A 12 mm axle carries the return pulley of a slide module; this bush supports its plain end in the housing wall and keeps the nearby bearing in place. Distances count from the pulley's mid-plane: the bearing's inner ring ends at 16, the wall runs from 17.1 to 30.5, and its 15 mm hole widens to 18 mm from 28.4 outward. A flat cover closes the hole at 30.5. The axle is 11.98 mm thick, tapers beyond 26.4 and ends at 30.4. The bush passes on 450 N sideways without turning, goes in by hand from outside and must not reach the pulley. Yearly need: 800.

Nothing rotates here, so free-cutting steel will do. Over the 9.3 mm where full axle and wall overlap, the pressure is 450 / (12 × 9.3) = 4.0 MPa. I turn the outside and ream the 12 mm bore in one chucking, which keeps them concentric and the pulley square to the belt.

The body is 14.98 mm, a sliding fit in the hole, with a 1.5 mm wall. A 17.5 mm collar, 2 mm thick, lands on the step at 28.4. With 14.3 mm of length the inner face then stands at 16.1, which leaves the bearing ring 0.1 mm, and the outer face stays 0.1 mm under the cover. The cover alone keeps the bush in. Edges are broken by 0.3 mm, except the collar's rim on the side of the step, and the part is blackened against rust.

The part in OpenSCAD (millimetres):

```openscad
// Axle bush. z = 0 is its inner face, 16.1 from the pulley's mid-plane; z points outward, to the cover.

$fn = 96;
eps = 0.01;

HOUSING_W = 61;
IDLER_BEARING = [12, 24, 6];  // 6901
SLIP = 0.02;
IDLER_FACE = 30;
FLANGE_T = 1;
IDLER_END = IDLER_FACE / 2 + FLANGE_T;
AXLE_L = HOUSING_W - 0.2;
AXLE_HEAD = 15;
AXLE_SHOULDER = IDLER_END + 0.1;  // its head and a bush like it locate the inner rings
COLLAR_D = 17.5;
COLLAR_T = 2;
BUSH_L = AXLE_L / 2 - AXLE_SHOULDER;
BUSH_EDGE = 0.3;

// A hole up from z = 0, open at both ends, with a lead-in at each.
module open_hole(d, depth, lead) {
    rotate_extrude()
        polygon([
            [0, -eps],
            [d / 2 + lead + eps, -eps],
            [d / 2, lead],
            [d / 2, depth - lead],
            [d / 2 + lead + eps, depth + eps],
            [0, depth + eps]
        ]);
}

// The outside of the bush, from its inner face at z = 0; the head on the axle's other end has the same shape.
module axle_head() {
    head = (AXLE_HEAD - SLIP) / 2;
    under = BUSH_L - COLLAR_T;
    rotate_extrude()
        polygon([
            [0, 0],
            [head - BUSH_EDGE, 0],
            [head, BUSH_EDGE],
            [head, under],
            [COLLAR_D / 2, under],
            [COLLAR_D / 2, BUSH_L - BUSH_EDGE],
            [COLLAR_D / 2 - BUSH_EDGE, BUSH_L],
            [0, BUSH_L]
        ]);
}

difference() {
    axle_head();
    open_hole(IDLER_BEARING[0], BUSH_L, BUSH_EDGE);
}
```
